The wrist of a small robot swings in a fork. A reducer carries it on one side, and this part holds the support bearing on the other. Distances are along the pitch axis from the wrist centre: the prong has a 50 mm H7 bore from 32 mm outward, ending in a flat face at 37.5 mm with eight M3 threads on a 56 mm circle. The bearing, 25 x 37 x 7 mm, is pressed on the wrist's stub from 31 to 38 mm; its outer ring must be free to shift, against a wave washer that takes 1 mm. A belt pulley 23 mm across turns from 40.3 mm outward. A 3 mm gauge pin must pass at 112.5° on the 56 mm circle, counted from one of the threads. Sideways pushes on the tool load the bearing with about 1.1 kN. Make 1,500 a year.

Only 2.8 mm lie between the prong's face and the pulley, whose belt runs out over this part, so the flange is 2.5 mm thick and ends at 40 mm. It is 62 mm across and takes the eight screws; a ninth hole of 3.4 mm lets the gauge pin through.

The 50 mm pilot centres the holder in the prong. Inside, a bore of 37.02 mm gives the outer ring its sliding fit. It ends at 39 mm, 1 mm behind the bearing, where a lip with a 32 mm opening backs the wave washer. The washer pushes the ring lightly inward and takes up heat growth.

The lip is 1 mm thick, and only 1.3 mm stays beside each screw hole, so I use steel C45. The bore starts at 32 mm with a 0.4 mm lead-in, so it bears on 5.6 of the ring's 7 mm. At 1.1 kN the seat sees about 1,100 / (37 × 5.6) = 5.3 MPa. All fits are round about one axis: the part is turned, drilled and blackened.

CAD program (CadQuery, mm):

```python
"""Bearing holder."""

import math
import cadquery as cq


def polar(d, angles):
    return [(d / 2 * math.cos(math.radians(a)), d / 2 * math.sin(math.radians(a))) for a in angles]


def ring(d, number):
    return polar(d, [360 * k / number for k in range(number)])


LEAD_IN = 0.4
PLAY = 0.04  # comes off every pilot
CLEAR = {3: 3.4}
FLOAT, WAVE_WASHER = 0.02, 1
REDUCER_FLANGE = 2.5
FORK_INNER = 32
FORK_FLOOR = 37.5
J5_ORIGIN = polar(56, (112.5,))
HOLDER_FACE = FORK_FLOOR + REDUCER_FLANGE

pilot_r = (50 - PLAY) / 2
flange_r = 62 / 2
seat_r = (37 + FLOAT) / 2  # 6805 seat
seat_end = 38 + WAVE_WASHER
bore_r = 32 / 2

# A half section (r, z), to be revolved about z, with a lead-in on each edge that stands out
section = [
    (pilot_r - LEAD_IN, FORK_INNER),
    (pilot_r, FORK_INNER + LEAD_IN),
    (pilot_r, FORK_FLOOR),
    (flange_r - LEAD_IN, FORK_FLOOR),
    (flange_r, FORK_FLOOR + LEAD_IN),
    (flange_r, HOLDER_FACE - LEAD_IN),
    (flange_r - LEAD_IN, HOLDER_FACE),
    (bore_r + LEAD_IN, HOLDER_FACE),
    (bore_r, HOLDER_FACE - LEAD_IN),
    (bore_r, seat_end + LEAD_IN),
    (bore_r + LEAD_IN, seat_end),
    (seat_r, seat_end),
    (seat_r, FORK_INNER + LEAD_IN),
    (seat_r + LEAD_IN, FORK_INNER),
]

result = (
    cq.Workplane("XZ")
    .polyline(section)
    .close()
    .revolve(360, (0, 0, 0), (0, 1, 0))
    .faces(">Z")
    .workplane(origin=(0, 0, HOLDER_FACE))
    .pushPoints(ring(56, 8) + J5_ORIGIN)
    .hole(CLEAR[3])
)
```
